This part joins a drone's frame to the folding joint of a side arm. Measure from the outer face of the frame's socket, x outward.

The socket clamps a 35 mm diameter and is 37 mm deep. At x = -20 a 4 mm upright dowel comes down from its top and must fix the part's rotation. The folding joint has a 35.1 mm bore from x = 84 to a shoulder at x = 136, and the part is glued into it. Two M3 screws enter that bore from the front side at x = 97 and 127, and their tips should pin the part.

The rotor pushes up with 150 N at x = 624. Two 5.5 mm leads and a 3 mm lead pass through, partly in a 13 mm sleeve. Expect wet chemicals outside. Quantity: 400 a year.

The neighbours ask for a round 35 mm bar with room for leads, so drawn 6061-T6 tube serves: sawn, drilled and anodised against the chemicals. From socket floor to shoulder it is 37 + 136 = 173 mm long.

The wall is 2 mm, which leaves a 31 mm bore for the leads. The weakest section is at the dowel, because its holes lie at top and bottom, where bending is greatest. The socket already carries part of the moment there. Counted without that help, 150 N × 644 mm = 97 N·m acts on 1,367 mm³, which is 71 MPa. At the socket's face 150 N × 624 mm = 94 N·m acts on the full tube's 1,619 mm³, which is 58 MPa. The alloy yields at about 275 MPa, so there is margin for the higher stress at the hole's edge.

The dowel hole is 4.05 mm and is drilled through both walls in one pass, 17 mm from the inner end. The two 3.1 mm holes for the screw tips go through the front wall only.

CAD program (CadQuery, mm):

```python
"""Root tube. x = 0 is where the folding joint parts, 150 mm outward of the socket's face; -y is the front."""

import cadquery as cq

SOCKET_SEAT = 37
ROOT_D, ROOT_WALL, PIN_HOLE, FOLD_AT = 35, 2, 3.1, 150
DOWEL_X = -20
DOWEL_D = 4
FOLD_SEAT = 14
FOLD_SCREWS = (-53, -23)

ROOT_L = SOCKET_SEAT + FOLD_AT - FOLD_SEAT

# x = 0 is the fold's parting
tube = (
    cq.Workplane("YZ", origin=(-FOLD_SEAT, 0, 0))
    .circle(ROOT_D / 2)
    .circle(ROOT_D / 2 - ROOT_WALL)
    .extrude(-ROOT_L)
)

# the tips of the fold's screws pin it
pin_holes = (
    cq.Workplane("XZ")
    .pushPoints([(x, 0) for x in FOLD_SCREWS])
    .circle(PIN_HOLE / 2)
    .extrude(ROOT_D)
)

dowel_hole = (
    cq.Workplane("XY", origin=(DOWEL_X - FOLD_AT, 0, 0))
    .circle((DOWEL_D + 0.05) / 2)
    .extrude(ROOT_D, both=True)
)

result = tube.cut(pin_holes).cut(dowel_hole)
```
